The motor driver of a small robot car uses one bridge chip that stands upright on its board and needs cooling. Heights are from the board; depths are from the back of the chip's metal tab, in mm.

- Chip: 20 wide. Its tab is 1.6 thick and reaches from 4.5 to 22 high, with a 3.7 hole on the centre line at 19.
- Heat: with both motors stalled, 0.72 A flows at a drop of 1.8 V, which is 1.3 W.
- Keep the tab below 80 °C in a 35 °C room, in still air.
- Room: 30 high, 12 behind the tab, 15 to each side of the centre line.
- The chip must not twist on its leads when it is fixed.
- 5,000 a year.

Still air and 1.3 W call for surface, all of it running one way, so a sawn length of aluminium extrusion does the job. The section has a 3 mm plate with six fins behind it, 1.1 mm thick and 6.6 mm deep, with gaps of 3.3 mm. They stand upright so that warm air can rise between them.

At 24 mm high it has about 3,400 mm² in the air. At 10 W/m²K, that gives a rise of 1.3/(0.0034 × 10) = 38 K, or 73 °C in a 35 °C room; this is an estimate to be tested. Black anodising helps it radiate.

Two flanges reach forward beside the chip, 20.8 mm apart. They add surface and stop the 20 mm chip from turning as its screw is tightened. The M3 thread goes through the plate at 19 mm and opens into the middle gap, so a slightly long screw meets no fin. Small lips in the outer gaps form channels for solder pins.

CAD program (CadQuery, mm):

```python
"""Heat sink."""

import cadquery as cq

M3 = 3
TAB_HOLE_Z = 19
SINK_W, SINK_H, SINK_PLATE, SINK_FRONT, SINK_REAR, FIN_T, FINS = 23, 24, 3, 6.4, 6.6, 1.1, 6
CHANNEL_DEEP, CHANNEL_LIP = 2.2, 0.8  # the outer gaps hold channels for solder pins


def sink_outline():
    """The extruded section: the bridge lies on y = 0 between two flanges, the fins stand behind."""
    half, pitch, tips, lip = SINK_W / 2, (SINK_W - FIN_T) / (FINS - 1), SINK_PLATE + SINK_REAR, SINK_PLATE + CHANNEL_DEEP
    outline = [(-half, tips), (-half, -SINK_FRONT), (FIN_T - half, -SINK_FRONT), (FIN_T - half, 0), (half - FIN_T, 0), (half - FIN_T, -SINK_FRONT), (half, -SINK_FRONT), (half, tips)]
    for k in range(FINS - 1):
        near, far = half - FIN_T - k * pitch, half - (k + 1) * pitch
        wall = [(0, tips), *([(0, lip + CHANNEL_LIP), (CHANNEL_LIP, lip + CHANNEL_LIP), (CHANNEL_LIP, lip), (0, lip)] if k in (0, FINS - 2) else []), (0, SINK_PLATE)]
        outline += [(near - x, y) for x, y in wall] + [(far + x, y) for x, y in reversed(wall)]
    return outline


sink = cq.Workplane("XY").polyline(sink_outline()).close().extrude(SINK_H)
tab_hole = cq.Workplane("XZ").center(0, TAB_HOLE_Z).circle(M3 / 2).extrude(-SINK_PLATE)

result = sink.cut(tab_hole)
```
